This is the lid of a table pump unit, 20,000 a year. Origin on the table at the unit's centre, y to the rear. The base meets it at z = 27: 115 mm square, corners 16, with a lip 2 high standing 1.2 inside the edge. Screws of 2.9 rise at (±45, ±45) through towers ending at z = 26. A circuit board, 86 × 66 × 1.2, screws up at (±39, ±29), top face at 45.2. On it stand lamps 57 × 43.5, centred at y = 7.3, and 9 mm keys at (±33.5, −16), (±22.5, −26.5), (0, −26.5), all 7 high under films 89 × 71 × 0.8. In falls at 200 g, restrain a 42 g cell (18.5 across, 69 long along x, its middle at (−5, −45, 14.6)), a 71 g pump (top 29.65 at (46.5, −5)) and a relief valve (8 across, top 40.4 at (−35.5, 34.5)). Hold down two jacks, tops at 25: front x = 35, left y = 20.

The lid is both the face of the unit and the upper half of its packing. ABS suits the visible surface, the screw bosses and the falls, and one moulding carries everything.

The walls are 1.5 mm, and thicken over the shoulder to 2.3 round the films. Above z = 34 they curve in to a top at z = 53, more at front and rear than at the sides. A recess 0.8 deep takes the films flush, with one window for the lamps and five round ones for the keys. The round ones at (±33.5, −16) reach 5.0 mm from their centres, and the lamp window's front corners lie only 4.9 away, so plain holes would break into it by 0.1 mm and leave feather edges. A neck therefore joins each of these two to the window, and cuts the wall between them back to where it is 1.3 mm thick. The films cover the necks. The inner edge is rebated to leave a 1.1 mm skirt outside the base's lip.

Crossed ribs reach down to the heavy parts. Two stand 0.2 mm off the cell and share its 82 N in a fall on the top. One stands 0.5 mm off the pump, so it never touches while the pump runs. A cup, open to the front, keeps the relief valve's head from leaning out, and ribs keep the jacks down. If the cup ended behind the full board, at y = 33.8, its mouth would be 8.5 mm wide, and in a fall on the front the 8 mm head would tip out of it. So it reaches forward to y = 32.5, which narrows its mouth to 7.6. The board's rear edge, at y = 33, would foul it there: the board's designer is asked to take 1.2 mm off that edge, from its left end to x = −29, which leaves 0.6 mm between.

The part in FreeCAD (millimetres):

```python
"""Upper shell."""

import math
import FreeCAD as App
import Part
from FreeCAD import Vector

DRAFT, SLIM_DRAFT = 1, 0.6
LEAD_IN = 0.3
SMALL_BARB = (3.5, 3.9, 6.5, 1.6)
SMALL_L = SMALL_BARB[2]
CASE = 115
CASE_R = 16
CASE_TOP = 53
SEAM_Z = 27
WALL = 1.5
CASE_DRAFT = 1.5
DOME_Z = 34
DOME_SIDE = 11.5
DOME_END = 18
LIP_H = 2
SKIRT = 1.1
PANEL_W, PANEL_L, PANEL_R, PANEL_T, FILM_T = 89, 71, 2.5, 0.5, 0.15
RECESS = CASE_TOP - PANEL_T - 2 * FILM_T
CEILING = RECESS - WALL
JACK_X = 35
JACK_Z = 22
KEYS = [(-33.5, -16), (-22.5, -26.5), (0, -26.5), (22.5, -26.5), (33.5, -16)]  # mode, plus, power, minus, heat
KEY_D = 9
GRID_W = 57
GRID_FRONT = -14.5
GRID_REAR = 29
CORNERS = [(x * 45, y * 45) for x in (-1, 1) for y in (-1, 1)]
BOSS_D = 6
PILOT_D = 2.4
RIB = 1.3
SMALL_BOSS = 4.6
SMALL_PILOT = 1.75
PUMP_AT = (50, -13, 17.5)
PUMP_S = 24.3
PUMP_H = 40
PUMP_PLAY = 0.5
PUMP_STOP_X = 46.5
PUMP_STOP_W = 4.5
AIR_Y = 34.5
AIR_Z = 11.9
AIR_D = 6
DRAW_X = -35.5
RELIEF_D = 8
RELIEF_L = 11
RELIEF_PLAY = 0.3
RELIEF_CUP_H = 3
CELL_AT = (-5, -45, 14.6)
CELL_D = 18.5
CELL_L = 69
CELL_SADDLES, SADDLE_W, SADDLE_T, CELL_PLAY = (-28.5, 17), 14, 1.1, 0.2  # the lid's ribs over the cell, from its middle
HEATER_JACK_Y = 20
JACK_S = 6
JACK_NOSE = 2.5
JACK_PLAY = 0.2
BOARD_T = 1.2
DISPLAY_Z = 44
DISPLAY_SCREWS = [(x * 39, y * 29) for x in (-1, 1) for y in (-1, 1)]
JACK_FACE = CASE / 2 - JACK_NOSE - JACK_PLAY
HEAD_Y = PUMP_AT[1] + (PUMP_H - PUMP_S) / 2


def sin(angle):
    return math.sin(math.radians(angle))


def cos(angle):
    return math.cos(math.radians(angle))


def tan(angle):
    return math.tan(math.radians(angle))


def post(x, y, root, tip, d, draft=SLIM_DRAFT):
    """A round boss or core pin along Z, d across at its tip and wider toward its root."""
    h = abs(tip - root)
    return Part.makeCone(d / 2 + h * tan(draft), d / 2, h, Vector(x, y, root), Vector(0, 0, tip - root))


def rectangle(x, y, z, w, l):
    """A level rectangle, centred on x, y."""
    corners = [Vector(x + i * w / 2, y + j * l / 2, z) for i, j in ((-1, -1), (1, -1), (1, 1), (-1, 1))]
    return Part.makePolygon(corners + corners[:1])


def rounded_rectangle(z, w, l, r):
    """A level rectangle with round corners, centred on the Z axis."""
    x, y = w / 2, l / 2
    up = Vector(0, 0, 1)
    return Part.Wire([
        Part.makeLine(Vector(-x + r, -y, z), Vector(x - r, -y, z)),
        Part.makeCircle(r, Vector(x - r, -y + r, z), up, 270, 360),
        Part.makeLine(Vector(x, -y + r, z), Vector(x, y - r, z)),
        Part.makeCircle(r, Vector(x - r, y - r, z), up, 0, 90),
        Part.makeLine(Vector(x - r, y, z), Vector(-x + r, y, z)),
        Part.makeCircle(r, Vector(-x + r, y - r, z), up, 90, 180),
        Part.makeLine(Vector(-x, y - r, z), Vector(-x, -y + r, z)),
        Part.makeCircle(r, Vector(-x + r, -y + r, z), up, 180, 270),
    ])


def rib(x, y, root, tip, w, l, draft=SLIM_DRAFT):
    """A rib along Z, w by l at its tip and wider toward its root."""
    more = 2 * abs(tip - root) * tan(draft)
    return Part.makeLoft([rectangle(x, y, z, w + m, l + m) for z, m in ((root, more), (tip, 0))], True, True)


def rod(start, along, d, length):
    return Part.makeCylinder(d / 2, length, Vector(*start), Vector(*along))


def pin(mouth, along, d, length, draft=SLIM_DRAFT):
    """A cored hole or a drafted round, d across at its mouth and narrower further on."""
    return Part.makeCone(d / 2, d / 2 - length * tan(draft), length, Vector(*mouth), Vector(*along))


def plan(z, side=0, end=0, wall=0):
    """The case's outline at height z, drawn in at its sides and at its ends."""
    slope = abs(z - SEAM_Z) * tan(CASE_DRAFT) + wall
    return rounded_rectangle(z, CASE - 2 * (side + slope), CASE - 2 * (end + slope), CASE_R - slope - side * 0.8)


def dome(wall=0, top=CASE_TOP):
    """The upper shell's outside, or what lies so far within it."""
    rows = []
    for a in range(0, 85, 7):
        share = (1 - cos(a)) / (1 - cos(84))
        rows.append(plan(DOME_Z + (top - DOME_Z) * sin(a) / sin(84), (DOME_SIDE - 0.7 - wall) * share, (DOME_END - 0.7 - wall) * share, wall))
    skirt = Part.makeLoft([plan(SEAM_Z, wall=wall), rows[0]], True, True)
    return skirt.fuse(Part.makeLoft(rows, True, False, False, 8))


def rim(wall, high):
    return Part.makeLoft([plan(SEAM_Z, wall=wall), plan(SEAM_Z + high, wall=wall)], True, True)


def grid_window():
    return rib(0, (GRID_FRONT + GRID_REAR) / 2, CEILING - 1, CASE_TOP, GRID_W + 0.5, GRID_REAR - GRID_FRONT + 0.5, DRAFT)


def key_holes():
    """The outer two meet the front corners of the lamps' window; a neck at each cuts the wall between them back to 1.3"""
    necks = [rib(side * (GRID_W / 2 + 1), GRID_FRONT + 1, CEILING - 1, CASE_TOP, 3, 2.4, DRAFT) for side in (-1, 1)]
    return [post(x, y, CEILING - 1, CASE_TOP, KEY_D + 1, DRAFT) for x, y in KEYS] + necks


def cell_saddles():
    """Two crossed ribs reach down from the lid over the cell. They take it when the unit falls on its top (200 g: 31 N on the left one, 52 N on the right), before its clamp in the base is strained"""
    x, y, z = CELL_AT
    ribs = [rib(x + shift, y, CASE_TOP, z + 0.4 * CELL_D, *size, 0.5) for shift in CELL_SADDLES for size in ((SADDLE_T, SADDLE_W), (SADDLE_W / 3, SADDLE_T))]
    saddles = ribs[0].multiFuse(ribs[1:]).removeSplitter()
    return saddles.cut(rod((x - CELL_L / 2, y, z), (1, 0, 0), CELL_D + 2 * CELL_PLAY, CELL_L))


def pump_stop():
    """A crossed rib reaches down from the lid beside the display board. It stands clear of the running pump, and takes its head when the unit falls on its top"""
    tip = PUMP_AT[2] + PUMP_S / 2 + PUMP_PLAY
    along, across = [rib(PUMP_STOP_X, HEAD_Y, CASE_TOP, tip, *size, 0.5) for size in ((SADDLE_T, PUMP_STOP_W), (PUMP_STOP_W, SADDLE_T))]
    return along.fuse(across).removeSplitter()


def relief_seat():
    """A cup round the relief valve's head, its mouth 7.6 wide toward the display board, whose edge must be cut back for it, and a stop over the rim: the head can't lean out or leave its tube"""
    top, bore = RELIEF_Z + RELIEF_L, RELIEF_D + 2 * RELIEF_PLAY
    mouth = (DRAW_X, AIR_Y, top - RELIEF_CUP_H)
    cup = post(DRAW_X, AIR_Y, CASE_TOP, top - RELIEF_CUP_H, bore + 2 * RIB)
    cup = cup.cut(pin(mouth, (0, 0, 1), bore, CASE_TOP - top + RELIEF_CUP_H))
    cup = cup.cut(Part.makeCone(bore / 2 + LEAD_IN, bore / 2 - 0.1, 0.6, Vector(*mouth)))
    cup = cup.fuse(rib(DRAW_X, AIR_Y + bore / 2 - 1, CASE_TOP, top + RELIEF_PLAY, SADDLE_T, 3))
    return cup.common(rod((DRAW_X, AIR_Y - 2, top), (0, cos(SLIM_DRAFT), sin(SLIM_DRAFT)), 80, 40))


JACKS = {
    "mirror": App.Placement(Vector(JACK_X, -JACK_FACE, JACK_Z), App.Rotation()),
    "heater": App.Placement(Vector(-JACK_FACE, HEATER_JACK_Y, JACK_Z), App.Rotation(Vector(0, 0, 1), -90)),
}  # Y points into the case
TOWER_TOP = SEAM_Z - 1
AIR_STEM = AIR_D / 2 + 0.5
RELIEF_Z = AIR_Z + AIR_STEM + 2 * SMALL_L + 1

parts = [cell_saddles(), pump_stop(), relief_seat()]
parts += [post(x, y, CASE_TOP, TOWER_TOP, BOSS_D) for x, y in CORNERS]
parts += [post(x, y, CASE_TOP, DISPLAY_Z + BOARD_T, SMALL_BOSS) for x, y in DISPLAY_SCREWS]
for place in JACKS.values():  # a rib holds each jack down in its pocket; above the rebate it runs into the wall
    for y, tip in ((4.5, JACK_S / 2 + JACK_PLAY), (0, SEAM_Z + LIP_H + 1 - JACK_Z)):
        parts.append(rib(0, y, CASE_TOP - JACK_Z, tip, RIB, 6).transformed(place.toMatrix()))
bosses = parts[0].multiFuse(parts[1:])
bosses = bosses.common(Part.makeBox(CASE, CASE, SEAM_Z, Vector(-CASE / 2, -CASE / 2, 0)).fuse(dome(WALL / 2, CEILING + 1)))

shell = dome().cut(dome(WALL, CEILING)).cut(rim(SKIRT, LIP_H + 0.3))
shell = shell.fuse(bosses)
panel = Part.Face(rounded_rectangle(RECESS, PANEL_W + 0.4, PANEL_L + 0.4, PANEL_R + 0.2))
shell = shell.cut(panel.extrude(Vector(0, 0, 2)))
shell = shell.cut([grid_window(), *key_holes()])
shell = shell.cut([pin((x, y, TOWER_TOP), (0, 0, 1), PILOT_D, 21) for x, y in CORNERS])
shell = shell.cut([rod((x, y, DISPLAY_Z), (0, 0, 1), SMALL_PILOT, CEILING + 0.5 - DISPLAY_Z) for x, y in DISPLAY_SCREWS])

result = shell
Part.show(result)
```
